- Insulates the coil heads from the iron at one end of a stator and shapes their bend.
- Datum: the stack's end face, z = 0, z away from the iron.
- Stack: 12 teeth, 7 wide, with slots from radius 27.9 to 38.4 between them; bore radius 26, to be kept free.
- Slot liners, 0.5 thick, stand out to z = 2.5 along both flanks of each tooth.
- Coils: 32 turns of 0.7 mm wire round each tooth, from radius 29.9 to 36.6. The inner layer turns at 4 mm radius about z = 2.5.
- At one end a wiring ring rests at z = 9, with a pilot Ø77.9 that reaches 1.5 down.
- Surrounding wall at radius 41.5; at the wiring ring's end one side is flat and comes to 40.6 from the axis at z = 9.
- Winding tension, then resin baking; class F, 155 °C.
- 40,000 a year.

The piece must carry tight wire, keep its shape in the bake and stay an insulator at 155 °C. PPS with 40% glass does that. It also fills thin walls, so one moulding can join all twelve caps.

- Each cap is 7 mm wide, so it fits between the liners' ends. It is 6.5 mm high, where the inner layer has its crown, and its top is rounded to 3.35 mm for the wire.
- A hollow of 8 × 4.2 mm, 4.2 deep, opens toward the iron. It leaves 1.4 mm side walls in place of a thick lump that would sink.
- An inner fence at radius 28.3, 9 high, keeps turns out of the bore.
- The outer fence is a closed ring from radius 38.9, 1.4 thick and 9 high. It holds the caps together, and its rim seats and centres the wiring ring.
- The mould parts at the stack face. With 1° of draft everything pulls straight.

CAD program (FreeCAD, mm):

```python
"""End insulator. Hollow caps that lengthen the teeth between the liners' cuffs, with an inner and an outer fence."""

from math import radians, tan

import FreeCAD as App
import Part
from FreeCAD import Vector

DRAFT = 1
CORE_DRAFT = 2
SLOTS = 12
TOOTH_W = 7
SLOT_ANGLE = 360 / SLOTS
LINER_T = 0.5
CUFF = 2.5                      # the liner stands out past the iron at both ends
CAP_R = TOOTH_W / 2 + LINER_T
FENCE_H, FENCE_R0, FENCE_T, TIP_FENCE_R = 9, 38.9, 1.4, 28.3
CAP_HOLLOW = (8, 4.2, 4.2)


def section(*points):
    """Half a section through the Z axis, from (radius, z) points."""
    corners = [Vector(r, 0, z) for r, z in points]
    return Part.Face(Part.makePolygon(corners + corners[:1]))


def rounded_rectangle(center, length, width, r):
    a, b = length / 2 - r, width / 2 - r
    corners = [(a, b), (-a, b), (-a, -b), (a, -b)]
    arcs = [Part.makeCircle(r, center + Vector(x, y, 0), Vector(0, 0, 1), 90 * i, 90 * i + 90)
            for i, (x, y) in enumerate(corners)]
    edges = []
    for i, arc in enumerate(arcs):
        edges += [Part.makeLine(arcs[i - 1].Vertexes[-1].Point, arc.Vertexes[0].Point), arc]
    return Part.Wire(edges)


def core(center, length, width, depth, corner_r, r=0.8, taper=CORE_DRAFT):
    """Die steel that enters along the normal of its mouth, with draft and a rounded end."""
    inset = depth * tan(radians(taper))
    mouth = rounded_rectangle(center, length, width, corner_r)
    end = rounded_rectangle(center + Vector(0, 0, depth),
                            length - 2 * inset, width - 2 * inset, corner_r - inset)
    steel = Part.makeLoft([mouth, end], True, True)
    end_z = center.z + depth
    return steel.makeFillet(r, [e for e in steel.Edges
                                if all(abs(v.Z - end_z) < 1e-4 for v in e.Vertexes)])


def cap_hollow():
    center = Vector((TIP_FENCE_R + FENCE_T + FENCE_R0) / 2, 0, 0)
    return core(center, *CAP_HOLLOW, 1.6, r=1.2)


lean, outer = FENCE_H * tan(radians(DRAFT)), FENCE_R0 + FENCE_T

cap_x, cap_h = TIP_FENCE_R + FENCE_T / 2, CUFF + CAP_R
base_y = TOOTH_W / 2
top_y = base_y - cap_h * tan(radians(DRAFT))
profile = Part.makePolygon([
    Vector(cap_x, -base_y, 0),
    Vector(cap_x, base_y, 0),
    Vector(cap_x, top_y, cap_h),
    Vector(cap_x, -top_y, cap_h),
    Vector(cap_x, -base_y, 0),
])
cap = Part.Face(profile).extrude(Vector(FENCE_R0 - TIP_FENCE_R, 0, 0))
cap = cap.makeFillet(TOOTH_W / 2 - 0.15, [e for e in cap.Edges
                                          if e.BoundBox.XLength > 1 and e.CenterOfMass.z > cap_h - 0.01])
cap = cap.cut(cap_hollow())

# the wedge narrows along Y, so it is stood up on Z
tip_fence = Part.makeWedge(
    TIP_FENCE_R, 0, -TOOTH_W / 2, -TOOTH_W / 2 + lean, TIP_FENCE_R + lean,
    TIP_FENCE_R + FENCE_T, FENCE_H, TOOTH_W / 2, TOOTH_W / 2 - lean, TIP_FENCE_R + FENCE_T - lean,
).rotated(Vector(0, 0, 0), Vector(1, 0, 0), 90)
cap = cap.fuse(tip_fence).removeSplitter()

fence = section((FENCE_R0, 0), (outer, 0), (outer - lean, FENCE_H), (FENCE_R0 + lean, FENCE_H)).revolve(
    Vector(0, 0, 0), Vector(0, 0, 1), 360)
caps = [cap.rotated(Vector(0, 0, 0), Vector(0, 0, 1), SLOT_ANGLE / 2 + i * SLOT_ANGLE)
        for i in range(SLOTS)]

result = fence.multiFuse(caps).removeSplitter()
Part.show(result)
```
